Floor plate of a spraying drone's frame. A roof plate lies 60 mm above; together they hold four arms.

Datum: midpoint between the rotors, nose toward −y. Points repeat at −x.
- Hinge pins, 8 mm: (166.4, −242.5), (168.8, 39.3).
- Tube clamps, four M4 each, 20 along the tube by 50 across: centres (115.5, −246.8), tube at −37° to x; (113, −102), tube at 55.5°.
- M5: (133, 22), (133, 72), (133, 128), (133, 172), (133, 220), (50, 239), (100, 239), (142, −209), (142, −147), (98, −337), (133, −337), (98, −307).
- M4: (36, −478), (108, −432), (48, −432), (42, −222), (42, −178), (36, −405), (36, −309), (21, −115).
- Suction stem, 12 mm: (0, −115).
- Tank sleeve, 224 x 175 at the datum, and battery sleeve, 204 x 102 at (0, 146), pass through.
- Leads, not mirrored: (42, −246), (4, −244), (−4, −250), (−42, −154), (0, −155), (0, −462), (±14, −462).
- An arm brings up to 170 N m of bending.
- Washed daily; 300 yearly.

The plate's work is in its own plane. With its partner it takes an arm's 170 N m as a pair of forces: 170,000 / 62 mm between the sheets' middles is 2.7 kN. Spread over 60 mm of 2 mm sheet, that is 23 MPa; over the 29 mm that are left on each side of the sleeves' opening, it is 47 MPa. 6061-T6 yields at 240 MPa or more, so 2 mm is enough.

It stays flat, which suits laser cutting. A router then breaks the edges, since leads and hands pass them, and anodising protects it from the spray.

The outline runs out to a lobe at each hinge pin, so that the pin is held in the plate itself. One opening, 226 mm wide and 288 mm long, takes both sleeves, because a bar between them would be less than 8 mm wide. Its corners, like those of the outline, have 8 mm radii to avoid sharp notches. Three windows pass the leads: 120 x 22, 110 x 34 and 50 x 22 mm. Holes are 8.2 mm for the pins, 5.5 for M5, 4.5 for M4 and 13 for the stem.

The part in CadQuery (millimetres):

```python
"""Lower deck. The origin is on the ground, straight below the midpoint between the rotors; the plate lies from z = 328 to 330."""

import cadquery as cq

CLEAR = {3: 3.4, 4: 4.5, 5: 5.5, 6: 6.6, 8: 8.5}
ARM_Z = 360
MOTOR_X, MOTOR_Y = 607.5, 617.5
FRONT_SWEEP, REAR_SWEEP = 53, 34.5  # degrees off the fore-and-aft line
FRONT_REACH, REAR_REACH = 578, 725  # fold face to rotor shaft
DECK_T, DECK_GAP, DECK_R = 2, 60, 8
FLOOR_Z = ARM_Z - DECK_GAP / 2
BELLY_Z = FLOOR_Z - DECK_T
DECK_PLAN = [(45, -492), (112, -452), (151, -402), (157, -345), (152, -285), (188, -243), (154, -214), (154, -100), (142, -85), (142, -4), (190, 36), (152, 76), (152, 250)]
WELL_PLAN = [(69, -89), (113, -20), (113, 58), (103.5, 70), (103.5, 199)]  # opening for sump and battery
NOSE_WINDOW, METER_WINDOW, LOWER_WINDOW = (0, -462, 50, 22), (0, -155, 120, 22), (0, -254, 110, 34)  # x, y, width, length
RAIL_BOLTS = (-100, -50, 6, 50, 98)
RAIL_AT = (133, 122)
CROSS_AT = (0, 239)
RAIL_OWN, RAIL_SHARED = (0, 2), (1, 3, 4)  # the bolts that close the frame alone, and those that also carry the rear leg
CROSS_OWN = 50
CROSS_SHARED = 100
BLOCK_BOLTS = (-31, 31)
BLOCK_AT = (142, -178)
LEG_BLOCK_AT = (98, -337)
LEG_BLOCK_ARMS = (35, 30)
POSTS = [(36, -478), (108, -432)]
FRONT_STUB, REAR_STUB = 50, 160
CLAMP_BOLT = (10, 25)
CLAMP_IN = 24
LEAF_T = 12
PIN_Y = 34
PIN_D = 8
SPOUT_Y = -115
LEG_BLOCK_BOLTS = [(0, 0), (LEG_BLOCK_ARMS[0], 0), (0, LEG_BLOCK_ARMS[1])]
FRONT_LEG_BOLTS = [(LEG_BLOCK_AT[0] + x, LEG_BLOCK_AT[1] + y) for x, y in LEG_BLOCK_BOLTS]
PUMP_Y = -200
BRACKET_BOLTS = (42, 22)
SUCTION_D = 12
ALTIMETER_Y = -357
ALTIMETER_SCREWS = (36, 48)
METER_SCREW = 21
HANGER_BOLT = (48, -432)


def both(half):
    """An outline that is symmetric about x = 0, from its right half."""
    return [*half, *((-x, y) for x, y in reversed(half))]


def square(x, y):
    return [(x, y), (-x, y), (-x, -y), (x, -y)]


def slab(points):
    """A polygon with corners of radius DECK_R, as thick as the deck and at its height."""
    return (
        cq.Workplane("XY", origin=(0, 0, BELLY_Z))
        .polyline(points)
        .close()
        .extrude(DECK_T)
        .edges("|Z")
        .fillet(DECK_R)
    )


SIDES = (1, -1)
HEADINGS = [FRONT_SWEEP - 90, -90 - FRONT_SWEEP, 90 - REAR_SWEEP, 90 + REAR_SWEEP]
REACHES = [FRONT_REACH, FRONT_REACH, REAR_REACH, REAR_REACH]
STUBS = [FRONT_STUB, FRONT_STUB, REAR_STUB, REAR_STUB]
SHAFTS = [(side * MOTOR_X, y, ARM_Z) for y in (-MOTOR_Y, MOTOR_Y) for side in SIDES]
PODS = [cq.Location(shaft, (0, 0, 1), heading) for shaft, heading in zip(SHAFTS, HEADINGS)]
FOLDS = [pod * cq.Location((-reach, 0, 0)) for pod, reach in zip(PODS, REACHES)]
CLAMPS = [fold * cq.Location((-LEAF_T - stub + CLAMP_IN, 0, 0)) for fold, stub in zip(FOLDS, STUBS)]


def spot(place, x=0, y=0):
    """Where a point of a placed piece lies in plan."""
    return (place * cq.Location((x, y, 0))).toTuple()[0][:2]


PIN_HOLES = [spot(fold, 0, PIN_Y * (-1) ** k) for k, fold in enumerate(FOLDS)]  # the left hinges are the right ones, upside down
CLAMP_HOLES = [spot(clamp, *at) for clamp in CLAMPS for at in square(*CLAMP_BOLT)]
RAIL_HOLES, RAIL_LEG_BOLTS = ([(RAIL_AT[0], RAIL_AT[1] + RAIL_BOLTS[k]) for k in picks] for picks in (RAIL_OWN, RAIL_SHARED))
REAR_LEG_BOLTS = [(CROSS_SHARED, CROSS_AT[1]), *RAIL_LEG_BOLTS]
LEG_HOLES = both(FRONT_LEG_BOLTS + REAR_LEG_BOLTS)
BLOCK_HOLES = [(BLOCK_AT[0], BLOCK_AT[1] + y) for y in BLOCK_BOLTS]
FRAME_HOLES = both([*RAIL_HOLES, (CROSS_OWN, CROSS_AT[1]), *BLOCK_HOLES])
BRACKET_HOLES = [(x, PUMP_Y + y) for x, y in square(*BRACKET_BOLTS)]
HANGER_HOLES = both([HANGER_BOLT])
ALTIMETER_HOLES = [(x, ALTIMETER_Y + y) for x, y in square(*ALTIMETER_SCREWS)]
METER_HOLES = both([(METER_SCREW, SPOUT_Y)])

# outline, well and windows
deck = slab(both(DECK_PLAN)).cut(slab(both(WELL_PLAN)))
for x, y, width, length in (NOSE_WINDOW, METER_WINDOW, LOWER_WINDOW):
    deck = deck.cut(slab([(x + dx, y + dy) for dx, dy in square(width / 2, length / 2)]))

# holes
result = (
    deck.faces(">Z")
    .workplane(origin=(0, 0, FLOOR_Z))
    .pushPoints(PIN_HOLES)
    .hole(PIN_D + 0.2)
    .pushPoints(CLAMP_HOLES + both(POSTS))
    .hole(CLEAR[4])
    .pushPoints(FRAME_HOLES + LEG_HOLES)
    .hole(CLEAR[5])
    .pushPoints(BRACKET_HOLES + HANGER_HOLES + METER_HOLES + ALTIMETER_HOLES)
    .hole(CLEAR[4])
    .pushPoints([(0, SPOUT_Y)])
    .hole(SUCTION_D + 1)
)
```
